This arm joins the pump flange of a six-way ultra-high-vacuum cross to the common cavity, and it carries the whole cross. Take the point where the three axes meet as datum. Five other tubes, 42.4 mm outside and 38.4 mm bore, start there: one directly opposite, four at right angles, and all six must join leak-tight with no loss of bore. At the other end the pump flange has a 42 mm counterbore, running from 102.5 mm to a shoulder at 111.5 mm, with a 0.75 mm chamfer at its entry. The smaller flanges of the cross have 41.5 mm counterbores, which this arm must not enter. The design moment at the shoulder is 25.5 Nm. Inside is vacuum, outside atmosphere, with bakes at up to 450 °C. Fifty are needed a year.

The neighbours fix the section, so I start from stock 42.4 x 2 mm tube in 304L, whose low carbon suits welding.

Six equal tubes meeting at one point share flat planes at 45 degrees. Four such cuts through the centre leave the tube wall with four points at its inner end, and they are milled in one holding so that they agree with each other.

The outer end is square and stops at 111.5 mm, against the shoulder. Drawn tube varies in diameter and is too large for the seat, so I turn a spigot of 41.9 mm: 0.1 mm of play in the 42 mm counterbore, and too big for a 41.5 mm one. It is 8.5 mm long. Its sloping run-out falls within the seat's entry chamfer, so the tube seats on its end face.

The spigot keeps a 1.75 mm wall. An inside weld 1.5 mm deep is the weaker section: 25.5 Nm over 1810 mm³ is 14 MPa.

CAD program (FreeCAD, mm):

```python
"""Reducer arm."""

import FreeCAD as App
import Part
from FreeCAD import Vector

TUBE_D = 42.4  # cold drawn, EN ISO 1127 D4/T4
TUBE_WALL = 2
TUBE_BORE = TUBE_D - 2 * TUBE_WALL
RUN = 120  # centre to face, long arms
CF63 = {
    "thick": 17.5,
    "shoulder": 8.5,  # face to the tube's end, under the weld
    "seat_d": 42,  # counterbore for the spigot
}
SEAT_PLAY = 0.1
RUN_OUT = 0.5  # from the spigot to the flange's back
EDGE_BREAK = 0.25
REDUCER_ARM = RUN - CF63["shoulder"]


def spigot(cf, end):
    """Half section of a tube's turned end, from its end face to the polished outside."""
    r, root = (cf["seat_d"] - SEAT_PLAY) / 2, end - (cf["thick"] - cf["shoulder"] - RUN_OUT)
    return [(r - EDGE_BREAK, end), (r, end - EDGE_BREAK), (r, root), (TUBE_D / 2, root - (TUBE_D / 2 - r))]


length = REDUCER_ARM
cf = CF63

points = [(TUBE_BORE / 2, 0), (TUBE_BORE / 2, length), *spigot(cf, length), (TUBE_D / 2, 0)]
profile = Part.makePolygon([Vector(x, 0, z) for x, z in points + points[:1]])
tube = Part.Face(profile).revolve(Vector(0, 0, 0), Vector(0, 0, 1), 360)

# Mitred on four sides: only what lies above the 45 degree planes through the centre stays
y = -2 * RUN
vee = Part.makePolygon([Vector(0, y, 0), Vector(RUN, y, RUN), Vector(-RUN, y, RUN), Vector(0, y, 0)])
wedge = Part.Face(vee).extrude(Vector(0, 4 * RUN, 0))
pyramid = wedge.common(wedge.rotated(Vector(0, 0, 0), Vector(0, 0, 1), 90))

result = tube.common(pyramid).removeSplitter()
Part.show(result)
```
